A tall post beside a cutting table holds a cable boom and the operator's console, and must unbolt for transport. At two heights it meets the table's frame, and each place needs a fixed bolting point on the face of a 70 mm square tube with a 3 mm wall and 6 mm corner radius. The post brings a pad, 150 × 70 × 8 mm, with two 11 mm bolt holes 110 mm apart on its middle line, and M10 × 20 bolts with 2 mm washers. With someone leaning on the console, the upper point is pulled outward with about 2 kN. No one can reach inside the tube with a spanner. Yearly need: 200.

A 3 mm tube wall can't hold an M10 thread, and a nut behind it can't be reached. So the thread goes into a plate welded on the tube: 12 mm S235, laser cut, with two M10 holes tapped through it in a jig, 110 mm apart.

After the washer and the pad, 10 mm of each bolt is left. It fills 10 of the 12 mm and stops short of the tube. Each bolt then takes about 1 kN, which is little for M10.

The tube's face is flat over 58 mm between its corner radii, so the plate is 56 mm high and lies flat. It is 190 mm long, 20 mm more than the pad at each end, which leaves its end welds clear of the pad. Its corners are rounded to 5 mm.

CAD program (CadQuery, mm):

```python
"""Post seat."""

import cadquery as cq

PAD_BOLTS = 110
POST_SEAT_L, POST_SEAT_H, POST_SEAT_T = 190, 56, 12

result = (
    cq.Workplane("XY")
    .box(POST_SEAT_L, POST_SEAT_H, POST_SEAT_T, centered=(True, True, False))
    .edges("|Z")
    .fillet(5)
    .faces(">Z")
    .workplane(origin=(0, 0, POST_SEAT_T))
    .rarray(PAD_BOLTS, 1, 2, 1)
    .hole(10)
)
```
